Please design the fixed half of a hinged clamp that holds a 3 kg welding torch. 400 a year.

Datum: the barrel's axis, along x; the stem lies toward +y; z up.

- An insulating half shell, 29.95 mm outside and 33 long, is glued into it. Barrels run from 20 to 26 mm; at 21 mm the two halves stand parallel.
- The stem behind has a 9.97 mm spigot, 9.5 mm long, on a 14 mm shoulder. It must not turn or pull out. The shoulder may sit up to 30 mm from the axis.
- The moving half is 30 mm wide and hinges at y 0, z −33 on a 5 mm spring pin. It has a fork with an 11 mm gap below z −24. The pin must stay fast in your half.
- An M6 wing screw along y, at z 30, pulls the halves together.

Hot, with spatter, and opened often in gloves.

The whole outline can be milled from one side of a 6061-T6 bar, 30 mm wide; the hinge tongue is then thinned from both flanks.

The back stands 25 mm from the axis. That leaves 10 mm of metal behind the 30 mm bore, just enough for the 9.5 mm spigot. A 3 mm pin hole crosses spigot and body 5 mm in from the back, so the stem can neither turn nor pull out.

The tongue is 10.8 mm wide, with 0.2 mm of play in the fork. Its hole is 5 mm, so the spring pin grips here and the other half turns on it.

The lug's face lies 1.5 mm off the middle plane. If the other half does the same, the 3 mm gap closes by about 2 mm on a 20 mm barrel, so the clamp still bites before the lugs meet. The lug gives the M6 screw 7.5 mm of thread.

The part in FreeCAD (millimetres):

```python
"""Clamp base."""

import math
import FreeCAD as App
import Part
from FreeCAD import Vector

X, Y = Vector(1, 0, 0), Vector(0, 1, 0)
CLAMP_W = 30
CLAMP_BORE = 30
CLAMP_BACK = 25
CLAMP_HINGE = -33
CLAMP_SCREW_Z = 30
CLAMP_LUG = 9


def outline(points, x=0):
    """A polygon in y and z; the third number rounds that corner."""
    corners = [Vector(x, y, z) for y, z, r in points]
    arcs = []
    for i, (y, z, r) in enumerate(points):
        corner = corners[i]
        u = (corners[i - 1] - corner).normalize()
        v = (corners[(i + 1) % len(corners)] - corner).normalize()
        half = u.getAngle(v) / 2
        reach = r / math.tan(half)
        middle = corner + (u + v).normalize() * (r / math.sin(half) - r)
        arcs.append((corner + u * reach, middle, corner + v * reach))
    edges = []
    for i, (start, middle, end) in enumerate(arcs):
        edges.append(Part.LineSegment(arcs[i - 1][2], start).toShape())
        edges.append(Part.Arc(start, middle, end).toShape())
    return Part.Face(Part.Wire(edges))


def rod(start, way, d, length):
    return Part.makeCylinder(d / 2, length, Vector(*start), way)


def block(xs, ys, zs):
    return Part.makeBox(abs(xs[1] - xs[0]), abs(ys[1] - ys[0]), abs(zs[1] - zs[0]), Vector(min(xs), min(ys), min(zs)))


STEM_SPIGOT, STEM_PIN_Y = 10, 5
TONGUE = 11
CLAMP_WAIST = -24


def clamp_half(s, back):
    """Half of the torch clamp, on the s * y side of its bore, with its lug and hinge eye."""
    profile = outline([(s * y, *z) for y, *z in [
        (1.5, CLAMP_SCREW_Z + 7, 1),
        (CLAMP_LUG, CLAMP_SCREW_Z + 7, 3),
        (CLAMP_LUG, 21, 4),
        (back, 14, 3),
        (back, -14, 3),
        (8, CLAMP_WAIST, 4),
        (8, CLAMP_HINGE - 7, 4),
        (-6, CLAMP_HINGE - 7, 4),
        (-6, CLAMP_HINGE + 5.5, 4),
        (1.5, CLAMP_HINGE + 5.5, 3.3),
    ]], -CLAMP_W / 2)
    piece = profile.extrude(X * CLAMP_W)
    return piece.cut(rod((-CLAMP_W, 0, 0), X, CLAMP_BORE, 2 * CLAMP_W))


def make_clamp_base():
    base = clamp_half(1, CLAMP_BACK)
    for s in (-1, 1):
        base = base.cut(block((s * (TONGUE / 2 - 0.1), s * CLAMP_W), (-CLAMP_W, CLAMP_W), (CLAMP_WAIST, 2 * CLAMP_HINGE)))
    for hole in (
        rod((-CLAMP_W, 0, CLAMP_HINGE), X, 5, 2 * CLAMP_W),
        rod((0, 0, CLAMP_SCREW_Z), Y, 6, CLAMP_LUG),
        rod((0, 0, 0), Y, STEM_SPIGOT, CLAMP_BACK),
        rod((-CLAMP_W, CLAMP_BACK - STEM_PIN_Y, 0), X, 3, 2 * CLAMP_W),
    ):
        base = base.cut(hole)
    return base.removeSplitter()


result = make_clamp_base()
Part.show(result)
```
